Where two of the robot's white body covers meet, a gap and four screw heads show. Design the strip that hides them. It presses on by hand, and a dealer must be able to lift it off with a thin blade from below without marking the covers.

Heights are above the floor, radii from the robot's upright axis.

- Seat: a flat recess in both covers at radius 222.9 mm, 21 mm wide, with a round top ending at 231.5 mm. The body's surface is at radius 225 mm, and the strip should lie flush with it.
- Below: the skirt's upper edge, at 116 mm.
- Behind: a 2 mm steel upright, faces at radius 220.5 and 218.5 mm, with two slots 8 mm wide, from 124 to 129 mm and from 215 to 220 mm high. The covers are open there.

Only light knocks, indoors. Four a robot, 4,000 a year.

Hooks, a curved face and a colour match in one small piece point to moulded ABS, as 4,000 a year will carry a tool with slides for the barbs.

The strip is 20 mm wide, which leaves 0.5 mm on each side in the recess. Its back is flat and its face follows the 225 mm radius, so it is 2.1 mm thick in the middle.

Two hooks, 7 mm wide and 1.2 mm thick, pass through the slots. Their 0.6 mm barbs point up and down, away from each other, and catch behind the steel. The catches slope at 50 degrees, so a firm pull frees them. Bending a hook 4.9 mm long by 0.6 mm strains it by 1.5 × 1.2 × 0.6 / 4.9² = 4.5%. That is high for ABS, so the strip should come off for service only. The sum leaves out the corner at the hook's root: a sharp one could double the strain there to 9%, and the hook might crack. So both hooks have a 0.5 mm radius where their upper and lower faces meet the strip's back. That still leaves a peak of about 1.3 times the sum, near 6%, which is one more reason to lift the strip off for service only. The outer radii reach 0.5 mm past the slots' edges; the covers' openings reach 1.25 mm past them.

At the foot, an arched notch 17 mm wide and 1.5 mm high lets a blade in. It reaches a pocket 1 mm deep behind the face and levers the lower hook out.

CAD program (FreeCAD, mm):

```python
"""Seam strip. A blade goes through the arched notch at its foot, into a pocket behind it, and levers the lower hook out."""

import FreeCAD as App
import Part
from FreeCAD import Vector
from math import radians, sin, tan

BODY_R = 225
BELT_Z = 116
LID_Z = 262
WALL = 3
GAP = 0.5
COVER_Z = BELT_Z + GAP
STRIP_W, STRIP_TOP, STRIP_SEAT, STRIP_NOTCH = 20, 231, 222.9, (17, 1.5)
STRIP_FOOT = COVER_Z + GAP / 2
PRY_POCKET, CATCH_SLOPE = (10, 4.5, 1), 50
PAD_R = 220.5
HOOKS = [(124, -1), (220, 1)]
HOOK_W = 7
HOOK_T = 1.2
HOOK_BARB = 0.6
HOOK_FILLET = 0.5  # where a hook's upper and lower faces meet the strip's back
FRAME_T = 2
TAPER = tan(radians(2))


def outline(points):
    """A closed outline; each point comes with the radius its corner is rounded to, 0 for a sharp one."""
    corners = []
    for i, (p, r) in enumerate(points):
        if r == 0:
            corners.append((p, p, p))
            continue
        u = (points[i - 1][0] - p).normalize()
        v = (points[(i + 1) % len(points)][0] - p).normalize()
        half = u.getAngle(v) / 2
        middle = p + (u + v).normalize() * (r / sin(half) - r)
        corners.append((p + u * (r / tan(half)), middle, p + v * (r / tan(half))))
    edges = []
    for i, (start, middle, end) in enumerate(corners):
        if points[i][1] > 0:
            edges.append(Part.Arc(start, middle, end).toShape())
        edges.append(Part.LineSegment(end, corners[(i + 1) % len(corners)][0]).toShape())
    return Part.Wire(edges)


def rounded(width, height, corner, x, z):
    """A rounded rectangle square to the X axis, centred at height z."""
    return outline([(Vector(x, sy * width / 2, z + sz * height / 2), corner)
                    for sy, sz in ((-1, -1), (1, -1), (1, 1), (-1, 1))])


def strip_outline(x, inset=0.0):
    r, middle, low = STRIP_W / 2 - inset, STRIP_TOP - STRIP_W / 2, STRIP_FOOT + inset
    arc = Part.Arc(Vector(x, r, middle), Vector(x, 0, middle + r), Vector(x, -r, middle))
    lines = Part.makePolygon([Vector(x, -r, middle), Vector(x, -r, low), Vector(x, r, low), Vector(x, r, middle)])
    return Part.Wire([arc.toShape()] + lines.Edges)


(notch, arch), (width, height, depth) = STRIP_NOTCH, PRY_POCKET
bow = notch ** 2 / (8 * arch) + arch / 2

strip = Part.makeLoft([strip_outline(STRIP_SEAT), strip_outline(STRIP_SEAT + WALL, WALL * TAPER)], True, True)
body = Part.makeCylinder(BODY_R, 2 * LID_Z, Vector(0, 0, -LID_Z)).rotated(Vector(0, 0, 0), Vector(0, 0, 1), 180)
strip = strip.common(body)
strip = strip.cut(Part.makeCylinder(bow, 2 * WALL, Vector(STRIP_SEAT + WALL, 0, STRIP_FOOT + arch - bow), Vector(-1, 0, 0)))
inset = depth * TAPER
pocket = Part.makeLoft([rounded(width, 2 * height, 2, STRIP_SEAT, STRIP_FOOT),
                        rounded(width - 2 * inset, 2 * height - 2 * inset, 2 - inset, STRIP_SEAT + depth, STRIP_FOOT)], True, True)
strip = strip.cut(pocket)

root, catch = STRIP_SEAT + 1, PAD_R - FRAME_T
crest = catch - HOOK_BARB / tan(radians(CATCH_SLOPE))
high, low = 2 * HOOK_FILLET, -HOOK_T - 2 * HOOK_FILLET  # the hook's foot, sunk in the strip
hook = [(root, high, 0), (STRIP_SEAT, high, 0), (STRIP_SEAT, 0, HOOK_FILLET), (catch, 0, 0), (crest, HOOK_BARB, 0),
        (crest - 0.4, HOOK_BARB, 0), (crest - 2.4, -0.4, 0), (crest - 2.4, 0.15 - HOOK_T, 0),
        (STRIP_SEAT, -HOOK_T, HOOK_FILLET), (STRIP_SEAT, low, 0), (root, low, 0)]
tip = crest - 3
sides = Part.Face(Part.makePolygon([
    Vector(root, HOOK_W / 2, 0),
    Vector(tip, HOOK_W / 2 - 0.15, 0),
    Vector(tip, -HOOK_W / 2 + 0.15, 0),
    Vector(root, -HOOK_W / 2, 0),
    Vector(root, HOOK_W / 2, 0),
])).extrude(Vector(0, 0, LID_Z))
for z, way in HOOKS:  # the hooks catch behind the upright
    profile = outline([(Vector(x, -HOOK_W, z + way * rise), r) for x, rise, r in hook])
    strip = strip.fuse(Part.Face(profile).extrude(Vector(0, 2 * HOOK_W, 0)).common(sides))

result = strip.removeSplitter()
Part.show(result)
```
